A desk robot's neck ends in an 18 mm journal that turns in its base. Design the piece that keeps the journal from pulling out upward when someone lifts the robot by its head.

The datum is the journal's end face, on the turning axis. It has four pilot holes for 1.6 mm screws on a 9.6 mm square, and two tabs, 3 × 1 mm and 0.8 high, at 8.1 mm either side of the axis, parallel to two sides of that square. The journal is split between the tabs' halves. Above the piece, a wave washer of 23.8 × 20.9 mm presses on it with 5 N; the base's bore is 20.6 mm across. A fixed hub, 6.9 mm across, passes through the middle. Round the piece there is a 24.2 mm opening. Fixed wings lie 2.7 mm below the datum, and the screw heads, 1.3 mm high, must turn above them.

When lifted, it also carries the base, 0.5 N. We need 30,000 a year.

This is a thin ring that must stay flat under a spring and fit a shallow gap. Mild steel DC01, 1 mm thick and zinc plated, does that. It has no bends, so one compound die pierces and blanks it.

The thickness follows from the height: 2.7 − 1.0 − 1.3 leaves 0.4 mm between the turning screw heads and the wings below.

The outside is 23.4 mm across. That reaches 1.4 mm past the edge of the base's bore on every side, so the neck cannot lift out, and still turns freely in the 24.2 mm opening. The 8 mm bore clears the fixed hub by about 0.5 mm.

Four 1.9 mm holes take the screws. Two slots, 0.1 mm larger a side than the tabs, locate the ring and hold the journal's two halves together at its end.

The part in FreeCAD (millimetres):

```python
"""Retainer. Screwed under the neck's journal. It draws the neck down through the wave washer, and takes the pull of a hand that tips or lifts the head.
Its origin lies on the turning axis in the lower face; the upper face, at z = 1, bears on the journal's end."""

import FreeCAD as App
import Part
from FreeCAD import Vector

FIT = 0.1
SMALL_CLEAR = 1.9
RETAINER_R = 11.7
RETAINER_BORE_R = 4
RETAINER_T = 1
RETAINER_PITCH = 9.6
TAB_Y, TAB_L, TAB_W = 8.1, 3, 1  # two tabs under the journal that locate the retainer
RETAINER_SCREWS = [(sx * RETAINER_PITCH / 2, sy * RETAINER_PITCH / 2) for sx in (1, -1) for sy in (1, -1)]


def slot(y, length, width, height):
    """A round-ended slot along x, centred on x = 0."""
    r = width / 2
    x = length / 2 - r
    wire = Part.Wire([
        Part.LineSegment(Vector(-x, y - r, 0), Vector(x, y - r, 0)).toShape(),
        Part.Arc(Vector(x, y - r, 0), Vector(x + r, y, 0), Vector(x, y + r, 0)).toShape(),
        Part.LineSegment(Vector(x, y + r, 0), Vector(-x, y + r, 0)).toShape(),
        Part.Arc(Vector(-x, y + r, 0), Vector(-x - r, y, 0), Vector(-x, y - r, 0)).toShape(),
    ])
    return Part.Face(wire).extrude(Vector(0, 0, height))


retainer = Part.makeCylinder(RETAINER_R, RETAINER_T)
retainer = retainer.cut(Part.makeCylinder(RETAINER_BORE_R, RETAINER_T))
for x, y in RETAINER_SCREWS:
    retainer = retainer.cut(Part.makeCylinder(SMALL_CLEAR / 2, RETAINER_T, Vector(x, y, 0)))
for y in (-TAB_Y, TAB_Y):
    retainer = retainer.cut(slot(y, TAB_L + 2 * FIT, TAB_W + 2 * FIT, RETAINER_T))

result = retainer
Part.show(result)
```
